- Needed: 1,000 a year, one for each carrier that slides along a robot's deck.
- Job: snap onto a fixed steel bar at the end of travel, draw the carrier against a stop, and let go at a pull.
- Datum: the end wall of a channel under the carrier's rear; x runs back from it, z from the bar's centre height.
- Channel: 19 wide, with 2.5 mm corner radii at the wall; roof at z +5.5, a rail below at z -5.5. The roof runs to x 20.5, the rail to x 16.5. A tapped M3 hole is in the middle of the wall; the screw takes a 7 mm washer.
- Bar: 4 mm across, lying crosswise, centre at x 17.5 when home. A central arm 6 mm wide holds it from behind.
- Deck friction is 2.5 N. Push and pull, friction included: 20 N at most.
- 4 to 40 °C, wiped with ethanol.

Jaws above and below the bar cancel each other's lift, and a fork at each side leaves 7.6 mm in the middle for the bar's arm and the screw. Acetal springs repeatedly and slides on steel, and moulding forms the whole catch in one piece.

Each jaw is 2 mm thick and 16.2 mm long, ending in a round bead. The throat is 2.2 mm, so the bar opens each jaw 0.9 mm: strain 1.5 x 2 x 0.9 / 16.2² = 1.0%. The push peaks at about 14 N, if friction on the bar is 0.2.

Between the jaws, stops 12.5 mm long meet the bar. There the jaws are still open by 0.43 mm, and the beads pull with about 4 N, enough to beat the deck's friction. The beads are round behind as well, so a pull frees them.

The 3 mm back is 18.6 x 10.8 mm and fills the channel, which keeps it from turning on its one screw.

The part in CadQuery (millimetres):

```python
"""Catch."""

import math

import cadquery as cq

LENGTH = 494
STEP_LENGTH, STEP_HEIGHT = 11, 11
CHANNEL_LENGTH, CHANNEL_WIDTH, CHANNEL_CORNER = 9.5, 19, 2.5  # side walls 9.5 long take the catch's root; the roof runs on 11 past them
CHANNEL_X = LENGTH - STEP_LENGTH - CHANNEL_LENGTH
CLEARANCE_HOLE = 3.4
RUNNER_REAR = 490
ROOT_RADIUS = 0.5
DRAFT = 0.6
THROAT = 2.2
CATCH_WIDTH, CATCH_HEIGHT, CATCH_BACK = CHANNEL_WIDTH - 0.4, STEP_HEIGHT - 0.2, 3  # the channel's roof keeps it from turning
JAW_LENGTH, BEAD_R = 16.2, 1.3  # the jaws' roots lie in the channel
STOP_LENGTH = 12.5  # with the bar on the stop each jaw stays sprung 0.4, and the beads draw the carrier home
FORK_WIDTH, JAW_THICK, STOP_THICK = 5.5, 2, 2  # the roof above and the rail below back the jaws before they yield
BEAD_X, BEAD_Z = CATCH_BACK + JAW_LENGTH, THROAT / 2 + BEAD_R

outer, backed = BEAD_Z + JAW_THICK, RUNNER_REAR - CHANNEL_X
inner = CATCH_WIDTH / 2 - FORK_WIDTH
slope = math.tan(math.radians(DRAFT))


def fork_section(y, inset):
    """The fork's outline without its beads, drawn in by the draft."""
    root = CATCH_BACK - inset
    bevel = math.atan2(outer - BEAD_Z - BEAD_R, BEAD_X - backed)
    corner = backed - inset * math.tan(bevel / 2)
    tip = BEAD_X + BEAD_R / 4  # the jaw ends inside its bead
    half = [
        (CATCH_BACK + STOP_LENGTH - inset, STOP_THICK / 2 - inset),
        (root, STOP_THICK / 2 - inset),
        (root, BEAD_Z + inset),
        (tip, BEAD_Z + inset),
        (tip, outer - inset - (tip - corner) * math.tan(bevel)),
        (corner, outer - inset),
        (root, outer - inset),
        (root, CATCH_HEIGHT / 2),
        (0, CATCH_HEIGHT / 2),
    ]
    points = half + [(x, -z) for x, z in reversed(half)]
    wire = cq.Wire.makePolygon([cq.Vector(x, y, z) for x, z in points], close=True)
    roots = [v for v in wire.Vertices() if abs(v.X - root) < 0.01 and abs(v.Z) < outer + 0.01]
    return wire.fillet2D(ROOT_RADIUS + inset, roots)


plate = (
    cq.Workplane("ZY", origin=(CATCH_BACK, 0, 0))
    .rect(CATCH_HEIGHT, CATCH_WIDTH)
    .extrude(CATCH_BACK, taper=DRAFT)
    .faces("<X")
    .edges("|Z")
    .fillet(CHANNEL_CORNER)
    .faces("<X")
    .workplane()
    .hole(CLEARANCE_HOLE)
)

# a fork at each side: two sprung jaws, and between them the stop that the deck's bar lies against
draw_in = FORK_WIDTH * slope
fork = cq.Workplane(
    obj=cq.Solid.makeLoft([fork_section(-inner, 0), fork_section(-CATCH_WIDTH / 2, draw_in)], True)
)
for z in (BEAD_Z, -BEAD_Z):
    bead = cq.Solid.makeCone(
        BEAD_R, BEAD_R - draw_in, FORK_WIDTH, cq.Vector(BEAD_X, -inner, z), cq.Vector(0, -1, 0)
    )
    fork = fork.union(cq.Workplane(obj=bead))

# the forks' inner sides are drafted along the jaws
reach = JAW_LENGTH + BEAD_R
side = (
    cq.Workplane("XY")
    .polyline(
        [
            (CATCH_BACK, -inner),
            (CATCH_BACK + reach, -inner - reach * slope),
            (CATCH_BACK + reach, -CATCH_WIDTH),
            (CATCH_BACK, -CATCH_WIDTH),
        ]
    )
    .close()
    .extrude(CATCH_HEIGHT, both=True)
)
fork = fork.intersect(side)

result = plate.union(fork).union(fork.mirror("XZ"))
```
